In a robot's swivel stop, a steel dog slides in a milled way and is pushed against a crash buffer at either end. One of these pieces on each side keeps it down. Datum: the pad beside the way, the way's centreline and mid-travel.

- The dog's foot is 63.5 mm wide and 90 mm long. A groove above it runs from 0.5 mm below the pad to 19.5 mm above, its bottom 23.75 mm from the centreline.
- The way is 64.5 mm wide; the iron pad reaches 65 mm from the centreline on one side and 75 mm on the other.
- The dog travels ±75 mm, and 210 mm when a buffer is crushed. It must still be held there.
- In a crash the foot's trailing end lifts with about 14 kN on each side.
- Keep below 45 mm over the pad: a bolt sweeps past.
- Abutments stand 270 mm from mid-travel.
- Grease and dust; 600 a year.

This can be a plain flat bar: sawn S235, 44.45 × 19.05 mm, with only holes to drill. The stock thickness fits the 20 mm groove with about half a millimetre of play above and below. Its edge stands 24.25 mm from the centreline, so it overlaps the foot by 7.5 mm.

The length comes from the crash. With the buffer crushed, the foot's trailing end is at 210 − 45 = 165 mm. A 400 mm bar reaches 200 mm and still holds 35 mm of it.

Six 11 mm holes for M10 screws, 70 mm apart, put the last screw at 175 mm, where the foot lifts. The lip then bends by 14 kN × 21 mm; over about 50 mm of bar, less the 11 mm hole, that is 125 MPa, a little over half the yield. The holes sit 3 mm outside the bar's middle, which leaves 12 mm of iron between thread and way.

The part in CadQuery (millimetres):

```python
"""Dog keeper. z = 0 is the pad and y = 0 mid-travel; x = 0 is the bar's middle, 46.475 mm from the way's centreline, and +x points away from the way."""

import cadquery as cq

CLEAR = {3: 3.4, 4: 4.5, 5: 5.5, 6: 6.6, 8: 9, 10: 11, 12: 13.5, 16: 17.5, 20: 22, 24: 26}
KEEPER = (44.45, 400, 19.05)

KEEPER_SCREWS = [(3, y) for y in range(-175, 176, 70)]

keeper = (
    cq.Workplane("XY")
    .box(*KEEPER, centered=(True, True, False))
    .faces(">Z")
    .workplane(origin=(0, 0, 0))
    .pushPoints(KEEPER_SCREWS)
    .hole(CLEAR[10])
)

result = keeper
```
